A touch screen's post stands on a cover of 1.5 mm steel sheet, and a 50 N push on the screen, 310 mm up, would dent it. This part lies under the sheet and spreads that moment of 15.5 N m. Measure from the post's axis. The post is 40 mm square, and an M8 screw comes up into it from below. The cover is folded down on both sides, with inner faces 22.5 mm to one side and 210.5 mm to the other. A 6.6 mm hole in the sheet lies 196 mm along the longer side. A cable port of 16 mm is centred 45 mm in front of the axis. The yearly need is 60.

The load is a bending moment entering near one fold, and the far fold is the place to take it out. A flat bar from fold to fold does that: 228 mm long, with 2.5 mm left at each end to clear the folds' inner radius.

The weakest section is at the M8 clearance hole, where 51 mm of the 60 mm width remains. At 8 mm thick its modulus is 544 mm³, so 15.5 N m gives 28 MPa, easy for 6061-T6. The same strip of cover sheet alone has 19 mm³ and would see about 800 MPa.

The width of 60 mm stops 7 mm short of the cable port. At the far end an M6 thread takes a screw through the cover, which carries 15.5 / 0.196 = 79 N. The bar is sawn from stock, drilled, tapped and tumbled. It is hidden, so it gets no finish.

The part in CadQuery (millimetres):

```python
"""Backing bar. x runs from its end at the near fold to the far fold, and z = 0 is its underside; the post's axis is at x = 20, y = 0."""

import cadquery as cq

CLEARANCE = {6: 6.6, 8: 9}
CHASSIS_W = 804
TROUGH_X = (-188, 166)
PANEL_POST_X = 190
BACKING, BACKING_X = (228, 60, 8), TROUGH_X[1] + 4  # under the cover, from fold to fold
PANEL_POST_SCREW = (PANEL_POST_X - BACKING_X, 0)
BACKING_SCREW = (CHASSIS_W / 2 - 16 - BACKING_X, 0)

bar = (
    cq.Workplane("XY")
    .box(*BACKING, centered=(False, True, False))
    .faces(">Z")
    .workplane(origin=(0, 0, 0))
    .pushPoints([PANEL_POST_SCREW])
    .hole(CLEARANCE[8])
    .faces(">Z")
    .workplane(origin=(0, 0, 0))
    .pushPoints([BACKING_SCREW])
    .hole(6)  # M6 thread, right through
)

result = bar
```
